Inside a conveyor roller, the gearmotor's reaction passes through a rubber cushion to a fixed shaft, and this hub keys the one to the other. Taking the shaft's collar as zero, the shaft is a hexagon 12.9 mm across flats and 14.5 mm over corners up to 22 mm; the cushion lies from 8 to 23 mm and has slots for eight splines 3 mm wide, 22 mm across the roots and 28 mm across the tips; an end cap with a 32 mm bore turns round the first 6 mm, and a motor mount closes the space at 23 mm. The torque reaches 2.8 N m in either direction with every start and stop, the cushion must not creep toward the turning cap, and 50,000 hubs are to be made a year.

The hub carries torque between two keyed shapes that both run straight along the axis. That suits pressing and sintering in steel, which forms the splines and the hexagonal bore without cutting.

Each spline pushes on the rubber with 2.8 / (8 x 0.0125) = 28 N. The splines are 14 mm long and end 1 mm short of the motor mount. Their tips and roots are rounded, so they do not cut the cushion.

The first 8 mm is a plain drum, which sets the cushion's distance from the shaft collar. At 31 mm it stands 1.5 mm proud of the spline tips and gives the rubber a face to rest against. It still clears the turning cap by 0.5 mm all round.

The bore is 13 mm across flats, 0.1 mm over the shaft, so the hub slides on by hand. It runs the full 22 mm.

The part in OpenSCAD (millimetres):

```openscad
// Rear hub. The shaft's collar is at z = -8; z = 0 is the drum's face against the cushion.

$fn = 192;

AXLE_KEY_AF = 13;
AXLE_KEY_CORNERS = 14.6;
LOBES = 8;
STAR_D = 28;
STAR_ROOT = 22;
STAR_W = 3;
STAR_L = 14;
DRUM_D = 31;
DRUM_L = 8;
ARC_STEPS = 16;
eps = 0.01;

// Points along an arc; skip leaves out that many at each end.
function arc(r, start, end, centre = [0, 0], skip = 0) = [
    for (i = [skip : ARC_STEPS - skip])
        let (a = start + (end - start) * i / ARC_STEPS)
            centre + r * [cos(a), sin(a)]
];

function turn(p, a) = [
    p.x * cos(a) - p.y * sin(a),
    p.x * sin(a) + p.y * cos(a)
];

module hexagon(flats, corners) {
    intersection() {
        circle(r = flats / 2 / cos(30), $fn = 6);
        circle(d = corners);
    }
}

module star(tip, root, width, tip_r, root_r) {
    pitch = 360 / LOBES;

    // Fillet centres, and their angles seen from the axis
    tip_y = width / 2 - tip_r;
    tip_a = asin(tip_y / (tip / 2 - tip_r));
    tip_x = (tip / 2 - tip_r) * cos(tip_a);
    root_y = width / 2 + root_r;
    root_a = asin(root_y / (root / 2 + root_r));
    root_x = (root / 2 + root_r) * cos(root_a);

    // One lobe and the root that follows it, counterclockwise
    lobe = concat(
        arc(root_r, 180 - root_a, 90, [root_x, -root_y]),
        arc(tip_r, -90, -tip_a, [tip_x, -tip_y]),
        arc(tip / 2, -tip_a, tip_a, skip = 1),
        arc(tip_r, tip_a, 90, [tip_x, tip_y]),
        arc(root_r, 270, 180 + root_a, [root_x, root_y]),
        arc(root / 2, root_a, pitch - root_a, skip = 1)
    );

    polygon([for (i = [0 : LOBES - 1]) for (p = lobe) turn(p, i * pitch)]);
}

difference() {
    union() {
        translate([0, 0, -DRUM_L])
            cylinder(d = DRUM_D, h = DRUM_L);
        translate([0, 0, -eps])
            linear_extrude(STAR_L + eps)
                star(STAR_D, STAR_ROOT, STAR_W, 1, 0.8);
    }
    translate([0, 0, -DRUM_L - eps])
        linear_extrude(DRUM_L + STAR_L + 2 * eps)
            hexagon(AXLE_KEY_AF, AXLE_KEY_CORNERS);
}
```
